- What it is: the bow shell of a model submarine that floods in use, with a canopy on top.
- Positions: x from the stern's end, heights from the propeller shaft.
- Aft neighbour: a hull with a 75 mm spigot, 12 long from x 580, centred 6.7 mm up and notched 4.6 mm wide at the keel. Its skin has a radius of 40.9. The two are never parted.
- Fore neighbour: a rubber tip, 28 mm across at x 935, with a plug 20 mm across and 14 long. It is hollow and open at the back, and must stay dry inside.
- Canopy pane, x 664 to 820, fixed; hatch, x 619 to 658, lifted off by hand. Both are 1.5 mm thick and lie flush. Their edges lie 58° from the top up to x 660, 53° at x 715, 42° at x 770 and about 24° at x 820. The hatch's aft edge starts at x 619 on the crown and runs forward going down, 22° from upright.
- The hatch carries two magnets, 4 x 2 mm, facing down at x 641, 20 mm to each side and 30 mm up.
- Water must fill it and air must leave.
- 500 N astern on the tip; 20 a year.

The load comes in at the tip and has to pass round a large hole in the roof. At x 700 about 250° of the 2 mm skin is left, some 300 mm², so 500 N gives under 2 MPa direct. The ring just behind the tip's socket is whole but smaller, some 180 mm² at x 918, and sees 2.8 MPa. Printed nylon takes both, and at twenty a year it needs no tool.

Both panes lie in a rebate on a ledge 3.2 mm wide. The skin thickens to 3.6 mm round them, since the rebate takes away 1.5. A 6 mm frame stays standing between hatch and canopy. Two lugs under the hatch hold the mating magnets, with 0.2 mm round each for epoxy.

The tip's socket is blind. With the plug bonded to its floor, the hollow stays dry and its lift constant. At the other end, a 75.6 mm socket with a key leaves 0.3 mm for glue.

Three slots of 6 x 22 mm in the keel let water in. Air leaves by small vents and by a notch 16 mm wide at the hatch's aft edge, which also takes a fingernail.

The part in CadQuery (millimetres):

```python
"""Nose hull."""

import math
import cadquery as cq

WALL = 2
JOINT_X, SEAM_X, TIP_X = 280, 580, 935  # the seam halves the forebody for the printer
FORE_ROWS = [(JOINT_X, 50, 0), (340, 49, 0.3), (400, 47.3, 1.5), (460, 45.3, 3.2), (520, 43.2, 5), (580, 40.9, 6.7), (640, 38.2, 7.8),
             (700, 34.4, 7.2), (760, 29.2, 4.7), (820, 23.6, 2.2), (880, 18.3, 0.7), (940, 13.6, 0)]  # x, radius, rise of the centre
TIP_PLUG_D = 20
TIP_PLUG_L = 14
SEAM_SPIGOT_D, SEAM_SPIGOT_L, GLUE_GAP, KEY_W = 75, 12, 0.3, 4
VENTS = [(362, 40, 2), (368, 12, 1.5), (486, 0, 4), (488, 19, 1.5), (511, 19, 1.5), (533, 19, 1.5), (600, 0, 2), (600, 17, 2), (690, 82, 2)]  # x, angle to each side, diameter
FLOOD_W, FLOOD_L, FLOODS = 6, 22, [(222, 12), (312, 22), (352, 22), (392, 22), (700, 0), (770, 0), (840, 0)]  # x, y to each side
SILL_ROWS = [(605, 58), (660, 58), (715, 53), (770, 42), (830, 20)]  # x, angle from the top to the sill
HATCH_X, HATCH_RAKE, FRAME_X, FRAME_W, CANOPY_END = 619, 22, 661, 6, 820
PANE_T = 1.5
LEDGE_W = 3.2
COAMING_T = 3.6
MAGNET_D, MAGNET_H, MAGNET_X, MAGNET_Y, MAGNET_Z = 4, 2, 641, 20, 30
NICK_L, NICK_W, NICK_R, SOCKET_GAP = 7, 16, 2, 0.2  # a notch in the hatch's aft edge vents the bow and takes a nail; room for epoxy round the magnets


def between(rows, x, column=1):
    """A column of a table of stations, read at x."""
    a, b = next((a, b) for a, b in zip(rows, rows[1:]) if x <= b[0])
    return a[column] + (b[column] - a[column]) * (x - a[0]) / (b[0] - a[0])


def rise(x):
    return between(FORE_ROWS, x, 2)


def radial(x, angle, r, z=0):
    """A place r from the hull's middle whose z points outward, at an angle from the top."""
    return cq.Location((x, 0, z), (1, 0, 0), angle) * cq.Location((0, 0, r))


def stretch(x0, x1):
    """All that lies between two stations."""
    return cq.Workplane(origin=(x0, 0, 0)).box(x1 - x0, 200, 200, centered=(False, True, True))


def fore_body(inset=0):
    """The forebody's skin, or a surface that far inside it."""
    wires = [cq.Workplane(cq.Plane((x, 0, z), (0, 0, -1), (1, 0, 0))).circle(r - inset).val() for x, r, z in FORE_ROWS]
    return cq.Workplane(obj=cq.Solid.makeLoft(wires))


def sill_wedge(inset):
    """The wedge over the hull's middle whose flanks are the canopy's sills."""
    wires = []
    for x, angle in SILL_ROWS:
        a = math.radians(angle)
        apex = cq.Vector(x, 0, rise(x) + inset / math.sin(a))
        flanks = [apex + cq.Vector(0, side * math.sin(a), math.cos(a)) * 100 for side in (1, -1)]
        wires.append(cq.Wire.makePolygon([apex, *flanks], close=True))
    return cq.Workplane(obj=cq.Solid.makeLoft(wires))


def pane_room(which, inset):
    """The room of the hatch or the canopy, from the hull's middle outward."""
    top = between(FORE_ROWS, HATCH_X) + rise(HATCH_X)
    aft = lambda z: (HATCH_X + inset + (top - z) * math.tan(math.radians(HATCH_RAKE)), z)
    hatch_end, canopy_start = FRAME_X - FRAME_W / 2 - inset, FRAME_X + FRAME_W / 2 + inset
    side = {"hatch": [aft(0), (hatch_end, 0), (hatch_end, top + 5), aft(top + 5)],
            "canopy": [(canopy_start, 0), (CANOPY_END - inset, 0), (CANOPY_END - inset, top + 5), (canopy_start, top + 5)]}[which]
    return cq.Workplane("XZ").polyline(side).close().extrude(60, both=True).intersect(sill_wedge(inset))


def each_side(value):
    return sorted({value, -value})


def vents_and_floods(x0, x1):
    """Air leaves by the vents above, water enters by the slots below."""
    holes = (
        cq.Workplane()
        .pushPoints([(x, side) for x, y in FLOODS if x0 < x < x1 for side in each_side(y)])
        .slot2D(FLOOD_L, FLOOD_W)
        .extrude(-60)
    )
    for x, angle, d in VENTS:
        if x0 < x < x1:
            for a in each_side(angle):
                place = radial(x, a, between(FORE_ROWS, x), rise(x))
                holes = holes.union(cq.Workplane(cq.Plane(place)).cylinder(10, d / 2))
    return holes


def hatch_notch():
    return (
        cq.Workplane(origin=(HATCH_X, 0, MAGNET_Z))
        .box(2 * NICK_L, NICK_W, 30, centered=(True, True, False))
        .edges("|Z")
        .fillet(NICK_R)
    )


room_x = SEAM_X + SEAM_SPIGOT_L + 1
coaming = (
    sill_wedge(-LEDGE_W)
    .intersect(stretch(HATCH_X - LEDGE_W, CANOPY_END + LEDGE_W))
    .cut(fore_body(COAMING_T))
    .cut(hatch_notch())
)
lugs = (  # for the hatch's magnets
    cq.Workplane(origin=(0, 0, MAGNET_Z))
    .pushPoints([(MAGNET_X, side * (MAGNET_Y + 6)) for side in (1, -1)])
    .rect(9, 21)
    .extrude(-4.5)
    .intersect(fore_body(PANE_T + 1))
)
magnets = (
    cq.Workplane(origin=(0, 0, MAGNET_Z))
    .pushPoints([(MAGNET_X, side * MAGNET_Y) for side in (1, -1)])
    .circle(MAGNET_D / 2 + SOCKET_GAP)
    .extrude(-MAGNET_H)
)

hull = fore_body().intersect(stretch(SEAM_X, TIP_X))
hull = hull.cut(fore_body(WALL).intersect(stretch(room_x, TIP_X - TIP_PLUG_L - WALL)).cut(coaming))
for which in ("hatch", "canopy"):
    hull = hull.cut(pane_room(which, 0).cut(fore_body(PANE_T + 0.05)))  # rebate
    hull = hull.cut(pane_room(which, LEDGE_W))  # opening
hull = hull.cut(pane_room("hatch", 0).intersect(hatch_notch()))
hull = hull.union(lugs).cut(magnets)

seam_socket = (
    cq.Workplane("YZ", origin=(SEAM_X, 0, rise(SEAM_X)))
    .circle(SEAM_SPIGOT_D / 2 + GLUE_GAP)
    .extrude(room_x - SEAM_X)
)
key = cq.Workplane(origin=(SEAM_X + SEAM_SPIGOT_L - 3.5, 0, rise(SEAM_X) - SEAM_SPIGOT_D / 2)).box(6, KEY_W, 3)
hull = hull.cut(seam_socket).union(key)

# a blind socket: bonded on its floor, the tip's hollow stays dry and its lift constant
tip_socket = cq.Workplane("YZ", origin=(TIP_X, 0, 0)).circle(TIP_PLUG_D / 2 + GLUE_GAP).extrude(-TIP_PLUG_L)
tip_lead_in = cq.Solid.makeCone(TIP_PLUG_D / 2 + 0.8, TIP_PLUG_D / 2, 0.8, cq.Vector(TIP_X, 0, 0), cq.Vector(-1, 0, 0))
hull = hull.cut(tip_socket).cut(cq.Workplane(obj=tip_lead_in))

result = hull.cut(vents_and_floods(SEAM_X, TIP_X))
```
